A safety switch rides along with a robot's carriage and senses steel strips on the track, so that the carriage slows near its ends. This part hangs the switch from the carriage.

- The carriage plate is 25 mm thick. Its edge has two M6 threads, 60 mm apart, at half its thickness. Nothing may stand above the plate.
- The switch has two M6 threads, 50 mm apart, on its back. They belong 204.5 mm below the upper pair, in the same upright plane.
- The switch body is 70 mm wide, 36 mm high and weighs 180 g.
- It runs 4 mm from the strips and senses up to 8 mm.
- A careless knock of 100 N must not push it into them.
- 60 a year.

Both pairs of threads lie in one plane, so a flat plate is enough, with no fold to get out of square. It is laser-cut from S235 and painted.

Thickness follows from the knock. Below the carriage the plate hangs free for 220 mm, 192 mm of it down to the switch's screws. At 90 mm wide and 6 mm thick it yields by about 0.7 mm under 100 N at those screws, well inside the 4 mm gap. At 3 mm thick it would yield by eight times as much and touch.

The plate is 245 mm high. Its top is flush with the carriage plate, and its lower edge ends 28 mm below the switch's screws, so it backs the whole body and shields it from behind. The width of 90 mm covers the 70 mm switch with 10 mm to spare on each side. All four holes are 6.6 mm, for M6, and the corners are rounded to 5 mm.

CAD program (CadQuery, mm):

```python
"""Switch plate, drawn lying flat: y is up, z = 0 is the face on the carriage, and the origin is midway between the upper holes."""

import cadquery as cq

CLEAR = {3: 3.4, 4: 4.5, 5: 5.5, 6: 6.6, 8: 9, 10: 11, 12: 13.5, 16: 17.5, 20: 22}
PLATE_T = 25
PLATE_Z = 1020
SWITCH_Z = 828
SWITCH_PLATE = (90, 245, 6)


def pair_of(pitch, v=0):
    return [(-pitch / 2, v), (pitch / 2, v)]


wide, high, t = SWITCH_PLATE
plate = (
    cq.Workplane("XY")
    .center(0, (PLATE_T - high) / 2)
    .rect(wide, high)
    .extrude(t)
    .edges("|Z")
    .fillet(5)
    .faces(">Z")
    .workplane(origin=(0, 0, 0))
    .pushPoints(pair_of(60) + pair_of(50, SWITCH_Z - PLATE_Z - PLATE_T / 2))
    .hole(CLEAR[6])
)

result = plate
```
